Each of a grab crane's two lift cylinders stands on a pin held at both ends, and this piece holds the outer end. From the slewing axis and the deck's top face, the pin is 400 mm forward and 85 up. Its boss has an 80 mm spigot. The cylinder's eye is 96 mm across and turns just inside the piece. The deck below is flat, and an upright cross wall, 150 high, has its front face 285 forward; the piece can be welded to both. The cylinder pushes with 159 kN, of which 101 reach this end, in line with a rod that swings from 27° to 108° above the forward horizontal. When the boom is pressed down, the pull here is 70 kN. Eighty a year, for outdoor use.

The push always goes down into the deck, and for most of the travel also back into the cross wall. So the lug is a low plate in the corner between them, welded along 140 mm of deck and 50 mm of wall, with the pin's boss at its front.

The lug's inner corner is sniped by 15 mm each way, because the wall's own weld to the deck runs through there and would hold a square corner off both. The snipe costs 15 mm of weld on the deck and 15 on the wall.

It is laser-cut from 20 mm S355. The boss bears on it with 101 kN / (20 × 80 mm) = 63 MPa.

The rounded end has a radius of 56 mm, which leaves about 16 mm of plate round the 80.8 mm hole. That narrow ring matters only when the cylinder pulls: 70 kN over two sections of 16 × 20 mm is about 110 MPa. A larger radius would add weight where the main load doesn't pass.

The hole is 0.8 mm over the spigot, so the boss can be lined up with its partner before it is welded and bored.

CAD program (FreeCAD, mm):

```python
"""Lift lug. x runs forward from the slewing axis and y up from the floor, with the deck's top face at y = 240; z is the plate's thickness."""

import math
import FreeCAD as App
import Part
from FreeCAD import Vector

LIFT_BASE = (400, 325)  # the pin's axis, from the slewing axis and the floor
MAIN_SPIGOT = 80  # the pin's boss
SEAM, BOSS_PLAY = 0.1, 0.8  # fit-up gap of curved seams; oversize of a boss's hole
EAR = 20  # the lug's thickness
BASE_HEIGHT = 148
FACING = 4  # the slewing ring under the deck is let in so deep, above and below
RING_Z = BASE_HEIGHT - FACING
RING_HEIGHT = 60
RING_STEP = 10
DECK_T = 30
DECK_Z = RING_Z + RING_STEP + RING_HEIGHT - FACING
DECK_TOP = DECK_Z + DECK_T
LUG_R = 56
LUG_TOE = 440
FRONT_X = 270
CROSS_T = 15
LUG_SNIPE = 15  # clears the cross wall's weld to the deck


def polar(radius, angle, about=(0, 0)):
    return Vector(about[0] + radius * math.cos(math.radians(angle)), about[1] + radius * math.sin(math.radians(angle)), 0)


def heading(a, b):
    return math.degrees(math.atan2(b[1] - a[1], b[0] - a[0]))


def belt(*points):
    """A face drawn tight, anticlockwise, round points (x, y) and discs (x, y, radius); a negative radius is a hollow."""
    points = [(*point, 0)[:3] for point in points]
    nexts = points[1:] + points[:1]
    ways = [heading(a, b) - math.degrees(math.asin((b[2] - a[2]) / math.dist(a[:2], b[:2]))) for a, b in zip(points, nexts)]
    edges = []
    for disc, following, way_in, way_out in zip(points, nexts, ways[-1:] + ways, ways):
        if radius := disc[2]:
            sweep = (way_out - way_in) % math.copysign(360, radius)
            edges.append(Part.Arc(*[polar(radius, way_in - 90 + sweep * share, disc) for share in (0, 0.5, 1)]).toShape())
        edges.append(Part.LineSegment(polar(radius, way_out - 90, disc), polar(following[2], way_out - 90, following)).toShape())
    return Part.Face(Part.Wire(edges))


def boss_holes(plate, diameter, *places):
    """The plate with holes for bosses of that diameter; a boss rests on its hole's lower edge."""
    for x, y in places:
        centre = Vector(x, y + BOSS_PLAY / 2 - SEAM / 2, -1)
        plate = plate.cut(Part.makeCylinder((diameter + BOSS_PLAY) / 2, EAR + 2, centre))
    return plate


lug = belt((FRONT_X + CROSS_T, DECK_TOP + LUG_SNIPE), (FRONT_X + CROSS_T + LUG_SNIPE, DECK_TOP), (LUG_TOE, DECK_TOP), (*LIFT_BASE, LUG_R), (FRONT_X + CROSS_T, LIFT_BASE[1] - 20)).extrude(Vector(0, 0, EAR))
lug = boss_holes(lug, MAIN_SPIGOT, LIFT_BASE)

result = lug
Part.show(result)
```
